Round ear for the side of a toy robot's helmet, held when the helmet's two halves close. Distances in mm along the ear's own axis from the head's centre.
- Helmet: sphere, outside radius 50, inside 48.8, with a round hole 39.5 across. Ribs inside it end at 42.5 and must keep the ear from falling inward.
- A contrasting disc, radius 11.6 and 1.5 thick, sits in the ear's face with its back at 55.5. A central boss, 4.6 across, runs from its back in to 50, with a pilot for a 2.2 × 6.5 screw from inside.
- The disc's edge has a gate mark up to 0.5 high, which must not show.
- The ear must not pull out when a child grips it.
- 80,000 a year.

To resist a pull, the ear is wider inside than the hole. A flange of radius 21.3 lies between the helmet's ribs and its inner wall. Its outer corner comes to 48.7 mm from the head's centre, just inside the 48.8 mm wall. No screw is needed to hold the ear.

Outside, the body is about 39 mm across and narrows to a face at 56.5 mm, with edges rounded by 2.5 mm. It is a hollow ABS moulding, about 1.1 mm thick, drawn along its axis.

The face has a recess 1 mm deep with a radius of 12.1, half a millimetre more than the disc, so the gate mark disappears in it. In the middle a deep socket takes the disc's boss down to 50 mm. Its 1.1 mm floor has a clearance hole, and the screw draws the disc in from behind.

The model, in build123d:

```python
"""Ear."""

import math
from collections import namedtuple
from functools import cache
from build123d import *

THIN = 1.1
GAP = 0.2
DRAFT, RIB_DRAFT = 1, 0.6
ROOT = 0.6  # the radius in a shell's inside corners
VESTIGE = 0.5  # room for what is left of a gate
Screw = namedtuple("Screw", "d length pilot clear boss well")
SMALL = Screw(2.2, 6.5, 1.7, 2.5, 4.6, 5)
EAR_R, EAR_FACE_R, EAR_X, EAR_TIP = 19.5, 14, 51.5, 56.5
EAR_FLANGE_R = 21.3
EAR_FLANGE_X = 42.7
INSERT_R, INSERT_SEAT = 11.6, 50


def slope(angle):
    return math.tan(math.radians(angle))


BASE = (Align.CENTER, Align.CENTER, Align.MIN)


def across(axis, at):
    """The plane square to an axis. Places on it are (y, z), (x, z) or (x, y)."""
    return {"x": Plane.YZ.offset(at), "y": Plane.XZ.offset(-at), "z": Plane.XY.offset(at)}[axis]


def boss(places, root, tip, d, axis="z", draft=RIB_DRAFT, mode=Mode.ADD):
    """Round bosses that narrow from root to tip, where they are d across."""
    way = Vector([math.copysign(axis == name, tip - root) for name in "xyz"])
    length = abs(tip - root)
    with Locations(*[Plane(across(axis, root).from_local_coords(place), z_dir=way).location for place in places]):
        if draft:
            Cone(d / 2 + length * slope(draft), d / 2, length, align=BASE, mode=mode)
        else:
            Cylinder(d / 2, length, align=BASE, mode=mode)


def bore(places, mouth, floor, d, axis="z", draft=0):
    """Round holes, d across at their floor."""
    boss(places, mouth, floor, d, axis, draft, Mode.SUBTRACT)


def turned(points, mode=Mode.ADD):
    """A polygon of (radius, z) revolved about z."""
    with BuildSketch(Plane.XZ) as section:
        add(Face(Wire.make_polygon(points)))
    revolve(section.sketch, Axis.Z, mode=mode)


def level(builder, at, axis="z"):
    """The edges that lie in one plane across an axis."""
    k = "xyz".index(axis)
    return builder.edges().filter_by(lambda edge: all(abs(tuple(edge @ along)[k] - at) < 0.001 for along in (0, 0.3, 0.6)))


@cache
def make_ear():
    """About its own axis; z is the distance from the head's centre."""
    seat = EAR_TIP - 1
    with BuildPart() as ear:
        turned([(0, EAR_FLANGE_X), (EAR_FLANGE_R, EAR_FLANGE_X), (EAR_FLANGE_R, EAR_FLANGE_X + THIN), (EAR_R + 0.1, EAR_FLANGE_X + THIN),
                (EAR_R - 0.1, EAR_X + 1), (EAR_FACE_R, EAR_TIP), (0, EAR_TIP)])
        fillet(ear.edges().filter_by(GeomType.CIRCLE).filter_by_position(Axis.Z, EAR_X, EAR_TIP), 2.5)
        turned([(0, EAR_FLANGE_X), (EAR_R - THIN + 0.1, EAR_FLANGE_X), (EAR_R - THIN - 0.1, EAR_X + 0.2), (EAR_FACE_R, seat - THIN + 0.7),
                (EAR_FACE_R - 1, seat - THIN), (0, seat - THIN)], Mode.SUBTRACT)
        bore([(0, 0)], EAR_TIP, seat, 2 * (INSERT_R + VESTIGE))
        boss([(0, 0)], seat - THIN, INSERT_SEAT - THIN, SMALL.boss + 2.6)
        fillet(level(ear, seat - THIN) + level(ear, EAR_X + 0.2), ROOT)
        fillet(level(ear, EAR_FLANGE_X + THIN).sort_by(SortBy.RADIUS)[0], ROOT / 2)
        bore([(0, 0)], seat, INSERT_SEAT, SMALL.boss + GAP, draft=DRAFT)
        bore([(0, 0)], INSERT_SEAT, INSERT_SEAT - THIN, SMALL.clear)
    return ear.part


result = make_ear()
```
